Please design the outward half of a toy robot's upper arm. One piece serves both arms, so front and back must be alike. Datum: the shoulder axis where it crosses the joint plane; x back, y up, z outward.

The inner half's rim is 28 mm wide at y −31.5 and 34 mm from y −11 to −2, with a round top that ends at y 15. It has 2.9 mm holes at (±6.5, −19) for 2.6 × 10 thread-forming screws, heads seated 2.6 mm behind the plane, and 4.9 mm recesses 1 mm deep.

The forearm turns about the line x = z = 0. Its 14.7 mm neck enters at y −31.5. Its 18.6 mm flange lies from y −29.5 to −27.2. An 11.1 mm spigot carries an 11 × 1.5 O-ring at y −25.8 as a brake. Flange lugs, 11.7 mm in radius, suit a 3 mm wide stop and bring up to 2.3 N m, shared with the inner half.

Four cross stripes must show without paint. Outward, 28 mm is free. 200,000 a year.

The piece is half a bearing, half a brake drum and a visible shell, so I mould it in ABS with 1.8 mm walls and the parting on the joint plane. Everything then draws outward without a slide.

The lower wall has a 15 mm bore for the neck and leaves the flange 0.2 mm of play above it at the joint plane. The wall's 1° draft narrows this to 0.04 mm at the flange's outermost edge; another 0.18 mm is free above the flange there, so the forearm can still lift off the wall. Over the flange, a 2.2 mm rib is bored 13.6 mm. That leaves (13.6 − 11.1)/2 = 1.25 mm for the 1.5 mm cord, a squeeze of 0.25 mm.

A 3 mm block beside the flange stops the lugs. Half of 2.3 N m at 10.65 mm is about 108 N on 4 mm², or 27 MPa. If one half took it all the stress would double, so this needs a test.

Two 5.6 mm bosses take the screws, and their 4.8 mm spigots locate the halves. The stripes are grooves 0.6 mm deep. The form is symmetrical about x = 0, so one mould serves both arms.

The model, in build123d:

```python
"""Upper arm outer."""

import functools
import math
from bisect import bisect
from collections import namedtuple
from itertools import accumulate
from build123d import *

Shape = namedtuple("Shape", "rows ends full count", defaults=[20])
WALL = 1.8
DRAFT, PIN_DRAFT, FORM_DRAFT = 1.0, 0.6, 1.5
SEAM_PLAY = 0.3
GLUE = 0.1
RING_CORD, RING_SQUEEZE = 1.5, 0.25  # of the O-rings that brake the elbows
STOP_W = 3.0  # the block that the forearm's lugs meet
PILOT_D = 2.15
PILOT_DEPTH = 19.0
BOSS_D = 5.6
SPIGOT_D = 4.8
SPIGOT_H = 1.0
LEAD_IN = 0.3
SHOULDER_Z = 175.0
ARM_X = 81.5
ELBOW_Z = 143.5
ARM_DROP = SHOULDER_Z - ELBOW_Z
UPPER_ARM = Shape(((-ARM_DROP, -14, 14, 14.2, 14), (-26, -14.6, 14.6, 14.4, 14.5), (-19, -16, 16, 15, 14.5), (-11, -17, 17, 15.5, 13.5),
                   (-3, -17, 17, 15, 12), (15.2, -17, 17, 11, 11)), (0, 17), ((0.58, 0.58), (0.58, 0.58)))
ROOT_D, ROOT_X = 29.0, 56.5
STRIPES, STRIPE_L, STRIPE_W = (7, 0, -7.5, -15), (22, 27, 28, 27), 4.4
ARM_SCREWS = [(6.5, -19.0), (-6.5, -19.0)]
SWIVEL_D = 15.0
SWIVEL_FLANGE_D = 18.6
RING_D, RING_AT, RING_SEAT = 11.0, 5.7, 2.2  # an 11 x 1.5 O-ring brakes the swivel


def tan(degrees):
    return math.tan(math.radians(degrees))


def turn_of(points):
    return sum(a[0] * b[1] - a[1] * b[0] for a, b in zip(points, [*points[1:], points[0]]))


def outline(points, radius=0.0):
    """A polygon with rounded corners, as a sketch."""
    with BuildSketch() as plan:
        Polygon(*(points if turn_of(points) > 0 else points[::-1]), align=None)
        if radius:
            fillet(plan.vertices(), radius)
    return plan.sketch


def panel(x0, x1, y0, y1, radius=0.0):
    return outline([(x0, y0), (x1, y0), (x1, y1), (x0, y1)], radius)


class Post(BasePartObject):
    """A round post or hole, d across at z0; it narrows toward z1 by the draft (widens, if that is negative)."""

    def __init__(self, d, z0, z1, draft=PIN_DRAFT, mode=Mode.ADD):
        height, seat = abs(z1 - z0), Plane((0, 0, z0), x_dir=(0.6, 0.8, 0), z_dir=(0, 0, z1 - z0))
        super().__init__(Solid.make_cone(d / 2, d / 2 - height * tan(draft), height, seat) if draft else Solid.make_cylinder(d / 2, height, seat), mode=mode)


class Prism(BasePartObject):
    """A sketch drawn at z0 and extruded to z1; it narrows on the way by the draft (widens, if that is negative)."""

    def __init__(self, sketch, z0, z1, draft=0.0, mode=Mode.ADD):
        solids = [Solid.extrude(face.moved(Pos(0, 0, z0)), (0, 0, z1 - z0)) for face in sketch.faces()]
        if draft:
            neutral = Plane((0, 0, z0), z_dir=(0, 0, z1 - z0))
            solids = [s.draft([f for f in s.faces() if abs(f.normal_at().Z) < 0.5], neutral, draft) for s in solids]
        super().__init__(Part(solids), mode=mode)


class Rib(Prism):
    """A drafted block that has its sizes at z0."""

    def __init__(self, x0, x1, y0, y1, z0, z1, draft=PIN_DRAFT, mode=Mode.ADD):
        super().__init__(panel(x0, x1, y0, y1), z0, z1, draft, mode)


class Bore(BasePartObject):
    """A cylinder that lies in the parting, from a to b."""

    def __init__(self, d, a, b, mode=Mode.ADD):
        along = Vector(*b) - Vector(*a)
        seam = Vector(-along.Y, along.X).normalized() * 0.6 + Vector(0, 0, 0.8)
        super().__init__(Solid.make_cylinder(d / 2, along.length, Plane(a, x_dir=seam, z_dir=along)), mode=mode)


def height_of(shape, spot, side=1):
    """How far the surface of a shape lies from the parting, over a spot."""
    return max(side * point.Z for point, _ in shape.find_intersection_points(Axis((*spot, 0), (0, 0, side))))


def leave_posts(spots, d, side, floor=0.0):
    """In the room of a shell: keeps posts standing from the wall to the floor height."""
    with Locations(*spots):
        Post(d, floor, floor + side * 45, -PIN_DRAFT, Mode.SUBTRACT)


def lead_in(d, z, inward):
    """Chamfers the mouth of a bore."""
    Post(d + 2 * LEAD_IN, z, z + inward * (LEAD_IN + 0.1), 45, Mode.SUBTRACT)


def bore_bosses(room, spots, side, floor=0.0):
    """In a shell: a locating spigot and a pilot hole on each screw boss."""
    for spot in spots:
        tip = floor - side * SPIGOT_H
        with Locations(spot):
            Post(SPIGOT_D, floor, tip, DRAFT)
            Post(PILOT_D, tip, tip + side * min(height_of(room, spot, side) - side * tip - 0.5, PILOT_DEPTH), PIN_DRAFT, Mode.SUBTRACT)
            lead_in(PILOT_D, tip, side)


def half_of(shape, side):
    """What lies on one side of the parting."""
    with BuildPart() as half:
        add(shape)
        Rib(-300, 300, -300, 300, 0, -side * 100, 0, Mode.SUBTRACT)
    return half.part


def smooth(rows):
    """The sizes at any place between the rows, on curves that never overshoot them."""
    places = [row[0] for row in rows]
    rates = [[(v - u) / (b[0] - a[0]) for u, v in zip(a[1:], b[1:])] for a, b in zip(rows, rows[1:])]
    slopes = [rates[0], *([2 * p * q / (p + q) if p * q > 0 else 0 for p, q in zip(a, b)] for a, b in zip(rates, rates[1:])), rates[-1]]

    def sizes(s):
        k = min(max(bisect(places, s) - 1, 0), len(rows) - 2)
        h = places[k + 1] - places[k]
        t = (s - places[k]) / h
        return [(1 + 2 * t) * (1 - t) ** 2 * a + t * (1 - t) ** 2 * h * p + t * t * (3 - 2 * t) * b + t * t * (t - 1) * h * q
                for a, b, p, q in zip(rows[k][1:], rows[k + 1][1:], slopes[k], slopes[k + 1])]

    return sizes


def sections(rows, ends, inset, count):
    """Evenly spaced sections of a form, or of the room that lies inset under its surface."""
    given, first, last = smooth(rows), rows[0][0], rows[-1][0]

    def outside(s):
        x0, x1, up, down = given(s)
        k = math.prod(math.sqrt(1 - (0.98 * (1 - abs(s - end) / depth)) ** 2) for end, depth in zip((first, last), ends) if depth and abs(s - end) < depth)
        return (-(x0 + x1 - (x1 - x0) * k) / 2, (x0 + x1 + (x1 - x0) * k) / 2, up * k, down * k)

    def section(s):
        turns = [math.pi * (k / 40 - 0.5) for k in range(41)] if inset else [0]
        tried = [[v - inset * math.cos(t) for v in outside(min(max(s + inset * math.sin(t), first), last))] for t in turns]
        x0, x1, up, down = ((min if inset > 0 else max)(column) for column in zip(*tried))
        return (s, -x0, x1, up, down)

    start, stop = (end + way * (-0.5 * abs(inset) if depth is None else inset) for end, way, depth in zip((first, last), (1, -1), ends))
    fine = [section(start + (stop - start) * k / 300) for k in range(301)]
    run = [0, *accumulate(math.hypot(b[0] - a[0], max(abs(v - u) for u, v in zip(a[1:], b[1:]))) for a, b in zip(fine, fine[1:]))]
    marks = [(min(bisect(run, at := run[-1] * k / (count - 1)) - 1, 299), at) for k in range(count)]
    return [section(fine[i][0] + (fine[i + 1][0] - fine[i][0]) * (at - run[i]) / (run[i + 1] - run[i])) for i, at in marks]


def arch(a, b, height, full, sink, lean=0.0, draft=FORM_DRAFT):
    """An arch that stands on a and b. full: how far its sides rise and its top spreads (0.55 an ellipse, 1 nearly square)."""
    a, b, (rise, spread) = Vector(*a), Vector(*b), full
    along, middle, way = (b - a).normalized(), (a + b) / 2, math.copysign(1, height)
    half, aside = (b - a).length / 2, Vector(-along.Y, along.X)
    waist = half - tan(draft) * rise * abs(height)
    poles = [(-half, -way * sink), (-waist, rise * height), (-spread * waist, height), (spread * waist, height), (waist, rise * height), (half, -way * sink)]
    return Edge.make_bspline([middle + along * u + aside * (lean * way * z) + Vector(0, 0, z) for u, z in poles], [0, 0, 0, 0, 0.5, 0.5, 1, 1, 1, 1], 3)


def closed(edge):
    return Wire([edge, Edge.make_line(edge @ 1, edge @ 0)])


@functools.cache
def form(shape, side, inset=0.0, sink=0.4):
    """A smooth solid along Y through a Shape's rows. side 1 or -1: the half above or below the parting, which reaches a little past it; 0: the whole."""
    rows, wires = sections(shape.rows, shape.ends, inset, shape.count), []
    middle, reach = (rows[0][0] + rows[-1][0]) / 2, (rows[-1][0] - rows[0][0]) / 2
    for s, x0, x1, up, down in rows:
        if side:
            wires.append(closed(arch((x0, s), (x1, s), up if side > 0 else -down, shape.full[side < 0], sink + abs(inset) / 4, (middle - s) / reach * tan(DRAFT))))
        else:
            wires.append(Wire([arch((x0, s), (x1, s), up, shape.full[0], 0, 0, 0), arch((x1, s), (x0, s), -down, shape.full[1], 0, 0, 0)]))
    return Solid.make_loft(wires)


ROOT_END = ROOT_X - ARM_X  # used only for the inner half


@functools.cache
def upper_arm_body(side, inset=0.0):
    with BuildPart() as body:
        add(form(UPPER_ARM, side, inset))
        if side < 0:
            Post(ROOT_D - 2 * inset, 0.2, ROOT_END + inset, DRAFT)
    return body.part


def swivel_socket():
    with BuildPart() as socket:
        Bore(SWIVEL_D, (0, -ARM_DROP - 1), (0, -ARM_DROP + WALL + 0.4))
        Bore(RING_D + GLUE + 2 * (RING_CORD - RING_SQUEEZE), (0, -ARM_DROP + RING_AT - RING_SEAT), (0, -ARM_DROP + RING_AT + RING_SEAT))
    return socket.part


def leave_swivel_seat(side):
    """In the room of an upper arm half: the rib round the O-ring, and the block that the forearm's lugs meet."""
    ring = RING_AT - ARM_DROP
    Rib(-20, 20, ring - RING_SEAT / 2, ring + RING_SEAT / 2, -side * 2, side * 20, -PIN_DRAFT, Mode.SUBTRACT)
    Rib(-STOP_W / 2, STOP_W / 2, -ARM_DROP, ring, side * (SWIVEL_FLANGE_D / 2 + SEAM_PLAY), side * 20, -0.5, Mode.SUBTRACT)


with BuildPart() as room:
    add(upper_arm_body(1, WALL))
    leave_posts(ARM_SCREWS, BOSS_D, 1)
    leave_swivel_seat(1)
with BuildPart() as grooves:
    with BuildSketch(Plane.XY.offset(5)):
        for y, length in zip(STRIPES, STRIPE_L):
            with Locations((0, y)):
                Ellipse(length / 2, STRIPE_W / 2)
    extrude(amount=20)
    add(form(UPPER_ARM, 1, 0.6), mode=Mode.SUBTRACT)
with BuildPart() as shell:
    add(half_of(upper_arm_body(1), 1))
    add(grooves.part, mode=Mode.SUBTRACT)
    add(room.part, mode=Mode.SUBTRACT)
    bore_bosses(upper_arm_body(1, WALL), ARM_SCREWS, 1)
    add(swivel_socket(), mode=Mode.SUBTRACT)

result = shell.part
```
